We need a cover for the motor end of a workshop chain hoist, 12,000 a year. It keeps dust, oil mist and splashes off the motor and its 460 V terminals. There is no ventilation, so part of the motor's heat must leave through it.

It closes on the face of a barrel-shaped housing, 280 x 198 mm, with flat top and bottom, flanks of R110 and corners of R50. Take heights from that face, and places (across, up) from the barrel's middle.

- The housing's edge runs from 0.5 to 5 mm inside that outline.
- A 1 mm gasket on the face is squeezed to 0.8 mm.
- M6 threads at (±86, ±82) start 5 mm below the face and are 13.5 mm deep.
- The motor's end, 150 mm across about (14, 0) and rounded to R7 at its rim, stands 112 mm high; terminals and wires stay lower.

The cover may reach 180 mm from the face. It carries nothing, but will be knocked.

This is a deep closed box that has to take knocks and pass heat, so I chose aluminium over plastic. Die casting in A380 gives it to size, with nothing to machine; it is trimmed and powder coated, but for the floors of the four screw pockets. These are masked and stay bare: the rubber gasket insulates the cover, so only its screws can earth it to the housing, and without them a loose 460 V wire could make it live.

The wall is 4 mm, and the outside has 1.2 degrees of draft to leave the die. At 126 mm long it clears the motor's end by about 10 mm on the motor's axis, but by only about 3 mm at that end's upper and lower edges, where the crown has dropped by 7 mm. The end is crowned to R320, which makes it stiffer than a flat panel.

The four screws sit in pockets, on 5 mm floors 101 mm from the mouth. An M6 x 120 screw on a 1.6 mm washer then engages by 120 - 1.6 - 101 - 0.8 - 5 = 11.6 mm.

The screws' holes open into the room of the terminals, and the washers are split spring washers, whose slits let water through. So whenever the cover is fitted, the gap between each screw's head and its pocket's wall, about 0.8 mm wide at the floor, is filled all round with silicone sealant. I chose a neutral-curing one, as the acetic kind would corrode the bare floors. It goes in only once the screw is tight: put in sooner, the sealant could creep under the washer and cut the cover off from earth. For the same reason, old sealant is cleaned off the floors before the cover is fitted again. The hoist's manual must say all this, since the cover comes off for service.

A rib runs down the middle of each side and ends in a tab that stands 6 mm out of the mouth. The tabs pass 0.4 mm inside the housing's wall, so they centre the cover before the screws go in.

The model, in CadQuery:

```python
"""Motor cover. X runs across and Y up; Z counts from the cover's mouth, 0.8 mm above the housing's face."""

import math
import cadquery as cq

HALF_WIDTH, HALF_HEIGHT, FLANK_R, CORNER_R = 140, 99, 110, 50
SKIN_DRAFT = 0.5
RIM = 5
SHALLOW_DRAFT = 2.2
CAST_R = 1
MOTOR_COVER = dict(inset=0.6, length=126, draft=1.2, edge=16)
COVER_WALL, CROWN_R, RIDGE_SLOPE = 4, 320, 2.3
MOTOR_COVER_SEAT = 101
SEAT_FLOOR = 5
COVER_SCREWS = [(y, z) for y in (-86, 86) for z in (-82, 82)]


def polar(r, angle, about=(0, 0)):
    return about[0] + r * math.cos(math.radians(angle)), about[1] + r * math.sin(math.radians(angle))


def oblongs(inner, outer, width, r=0):
    """Four stripes, one on each side of the barrel, from inner to outer as measured from that side."""
    middle, length = (inner + outer) / 2, outer - inner
    sketch = (
        cq.Sketch()
        .rarray(2 * (HALF_WIDTH + middle), 1, 2, 1)
        .rect(length, width)
        .reset()
        .rarray(1, 2 * (HALF_HEIGHT + middle), 1, 2)
        .rect(width, length)
        .reset()
    )
    return sketch.vertices().fillet(r).reset() if r else sketch


def lugs(d, spots, mouth, floor, r):
    """Bosses that run out into the barrel's wall."""
    slots = cq.Workplane(origin=(0, 0, mouth))
    for spot in spots:
        middle = math.copysign(HALF_WIDTH - FLANK_R, spot[0])
        angle = math.degrees(math.atan2(spot[1], spot[0] - middle))
        slots = slots.pushPoints([polar(25 / 2, angle, spot)]).slot2D(25 + d, d, angle)
    return slots.extrude(floor - mouth, taper=SHALLOW_DRAFT).faces("<Z").edges().fillet(r)


def outline(inset=0):
    """The barrel's section: flat top and bottom, round flanks, blended corners."""
    flank_y, corner_z = HALF_WIDTH - FLANK_R, HALF_HEIGHT - CORNER_R
    angle = math.degrees(math.asin(corner_z / (FLANK_R - CORNER_R)))
    corner = polar(FLANK_R - CORNER_R, angle, (flank_y, 0))
    (ay, az), (by, bz), (cy, cz) = [polar(CORNER_R - inset, a, corner) for a in (angle, (angle + 90) / 2, 90)]
    return (
        cq.Workplane()
        .moveTo(cy, -cz)
        .threePointArc((by, -bz), (ay, -az))
        .threePointArc((HALF_WIDTH - inset, 0), (ay, az))
        .threePointArc((by, bz), (cy, cz))
        .lineTo(-cy, cz)
        .threePointArc((-by, bz), (-ay, az))
        .threePointArc((inset - HALF_WIDTH, 0), (-ay, -az))
        .threePointArc((-by, -bz), (-cy, -cz))
        .close()
    )


def carve(body, tool, r):
    """Cuts a tool out of a body and rounds the edges where their skins meet, but for those at the open end."""
    skins = [cq.Compound.makeCompound(shape.shells().vals()) for shape in (body, tool)]

    def on_seam(edge):
        middle = cq.Vertex.makeVertex(*edge.positionAt(0.5).toTuple())
        return edge.Center().z > 1 and all(middle.distance(skin) < 0.005 for skin in skins)

    return body.cut(tool).edges().filter(on_seam).fillet(r)


def cover_body(inset, length, draft, edge):
    """A drafted length of barrel whose end is crowned from top to bottom and falls away from an upright ridge."""
    body = outline(inset).extrude(length + 1, taper=draft)
    for side in (-1, 1):
        crown = (
            cq.Workplane("YZ", origin=(0, 0, -CROWN_R))
            .cylinder(3 * HALF_WIDTH, CROWN_R)
            .rotate((0, 0, 0), (0, 1, 0), side * RIDGE_SLOPE)
            .translate((0, 0, length))
        )
        body = body.intersect(crown)
    return (
        body.edges()
        .filter(lambda e: e.BoundingBox().zmin > length / 2 and abs(e.Center().x) > 1)
        .fillet(edge)
    )


def cover(inset, length, draft, edge, screws, seat, rim):
    room = cover_body(inset + COVER_WALL, length - COVER_WALL, draft + 0.1, edge - COVER_WALL)
    room = carve(room, lugs(21, screws, length, seat - SEAT_FLOOR, 2), CAST_R)
    ribs = (
        cq.Workplane(origin=(0, 0, length))
        .placeSketch(oblongs(-13, 5, 6.4, 2.8))
        .extrude(-1 - length, taper=SKIN_DRAFT)
    )
    room = carve(room, ribs, 1)

    # Each rib ends in a tab that centres the cover in the housing
    tabs = cq.Workplane().placeSketch(oblongs(-10, -rim - 0.4, 2.4)).extrude(-6, taper=SHALLOW_DRAFT)
    holes = (
        cq.Workplane(origin=(0, 0, seat))
        .pushPoints(screws)
        .circle(7.4 / 2)
        .extrude(-SEAT_FLOOR, taper=4.5)
    )
    # Their bare floors earth the cover; silicone round the heads, once the screws are tight, keeps splashes out
    pockets = (
        cq.Workplane(origin=(0, 0, length))
        .pushPoints(screws)
        .circle(13.5 / 2)
        .extrude(seat - length, taper=SHALLOW_DRAFT)
        .faces("<Z")
        .edges()
        .fillet(0.6)
    )
    return cover_body(inset, length, draft, edge).cut(room).union(tabs).cut(holes).cut(pockets)


result = cover(**MOTOR_COVER, screws=COVER_SCREWS, seat=MOTOR_COVER_SEAT, rim=RIM)
```
